- Small label that names a push button on a cabinet door. The operator must be able to read it with the button fitted.
- Datum: the button's axis.
- Button: a standard 22 mm type. Its barrel passes a 22.5 mm hole in the door, its bezel is 25.5 mm across, and a nut behind the door pulls the bezel against the front.
- The label must stay on without holes or fixings of its own in the door, and the bezel should still sit almost flat.
- The two buttons, start and stop, stand 90 mm apart. A row of lamps lies 66 mm above them, offset by 45 mm.
- Indoors, up to 40 °C, touched and wiped often.
- 2,400 a year.

The button's own nut can hold the label, so I give it a ring that lies under the bezel. The ring is 25.5 mm outside, the same as the bezel, and disappears beneath it. Its 22.5 mm hole matches the door's.

The tag above is 23 × 10 mm, with its middle 18 mm above the button's axis. Its lower edge is therefore at 13 mm, just outside the bezel's radius of 12.75, and the whole face stays readable. A neck 10 mm wide joins tag and ring.

The sheet is aluminium, 0.5 mm thick, so the bezel is lifted by no more than that. It doesn't rust at its cut edges when wiped. The laser cuts the outline without a die, and the plate is then painted.

A blank plate wouldn't name its button, so after painting the tag gets its word in capitals 4 mm high, in its middle: START on one half of the plates, STOP on the other. Five such letters take about 17 mm of the tag's 23. A marking laser cuts them through the dark blue paint to the bright aluminium, so that they stand out and wiping doesn't take them off. It removes only paint, so one outline serves both words.

The part in OpenSCAD (millimetres):

```openscad
// Legend plate. A tag whose ring lies under the button's bezel.
// After painting, a laser marks START or STOP through the paint, in capitals 4 high, in the middle of the tag.

$fn = 192;

label_t = 0.5;
device_hole = 22.5;
bezel_d = 25.5;
legend_w = 23;
legend_h = 10;
legend_up = 18;
corner_r = 1;

module rounded_rectangle(size, r) {
    offset(r = r)
        square([size[0] - 2 * r, size[1] - 2 * r], center = true);
}

module legend() {
    linear_extrude(height = label_t)
        difference() {
            union() {
                circle(d = bezel_d);
                translate([-legend_h / 2, 0])
                    square([legend_h, legend_up]);
                translate([0, legend_up])
                    rounded_rectangle([legend_w, legend_h], corner_r);
            }
            circle(d = device_hole);
        }
}

legend();
```
